- Brings the drive for one core roller up from a gear case, through a machine's deck, to a jointed shaft.
- Heights are from the deck's top face, in mm.
- Deck: 6.35 thick, with an 11 hole.
- Sintered bush in the case's roof: bore 6, from −6.35 down to −22.35.
- Gear under the bush, with 0.1 play: bore 6, from −22.45 to −37.45, M3 set screw at −34.
- The case's bottom plate lies at −39.6.
- Joint above the deck: hub 12 across, its lower end at 3; bore 6, 9 deep, M3 set screw at 7.5.
- Torque: 1.2 N m, the motor's peak, if this roller alone jams. Turns both ways, up to 180 rpm.
- Each machine has three; 600 a year.

The joint's hub is 12 across and cannot enter the deck's 11 hole, so the shaft has to hold it clear above. A collar between the two journals does this. It rests on the bush at −6.35, passes the hole and ends at 3, where the hub sits on it. With the gear below, it also keeps the shaft from moving up or down.

The collar is the bright C45 bar itself, 9.53 across, so only the ends are turned. Both journals are ground to 5.96, to run in the bush and slide into the 6 bores.

Each end has a flat about 0.5 deep and 7 long under its set screw, so that the screw cannot slip round and its burr does not lock the hub on. Across a flat 5.5 is left: 16 × 1,200/(π × 5.5³) = 37 N/mm² at the motor's peak, which is low for C45.

The upper end stops 0.5 short of the joint's bore, so the hub seats on the collar.

CAD program (CadQuery, mm):

```python
"""Feed shaft."""

import cadquery as cq

FLAT_6 = 6.35
BRIGHT_10 = 9.53
PLAY = 0.04
END_PLAY = 0.1
EDGE = 0.3
DECK_T = FLAT_6
SPINDLE_D = 6
CARDAN_Z = 21
CARDAN_HUB = 18
CARDAN_BORE_L = 9
FEED_FACE = 8
FEED_HUB = 7
CASE_ROOF = 16
FEED_GEAR_Z = -DECK_T - CASE_ROOF - END_PLAY


def make_feed_shaft():
    low, seat = FEED_GEAR_Z - FEED_FACE - FEED_HUB, CARDAN_Z - CARDAN_HUB
    top = seat + CARDAN_BORE_L - 0.5
    collar = (
        cq.Workplane("XY", origin=(0, 0, -DECK_T))
        .circle(BRIGHT_10 / 2)
        .extrude(seat + DECK_T)
    )
    shaft = (
        cq.Workplane("XY", origin=(0, 0, low))
        .circle((SPINDLE_D - PLAY) / 2)
        .extrude(top - low)
        .faces("<Z or >Z")
        .edges()
        .chamfer(EDGE)
        .union(collar)
    )
    for z0, z1 in ((low, low + FEED_HUB), (seat + 1.5, seat + CARDAN_BORE_L)):
        flat = cq.Workplane("XY", origin=(0, SPINDLE_D / 2 - 0.5, z0)).box(
            SPINDLE_D, SPINDLE_D / 2 + 0.5, z1 - z0, centered=(True, False, False)
        )
        shaft = shaft.cut(flat)
    return shaft


result = make_feed_shaft()
```
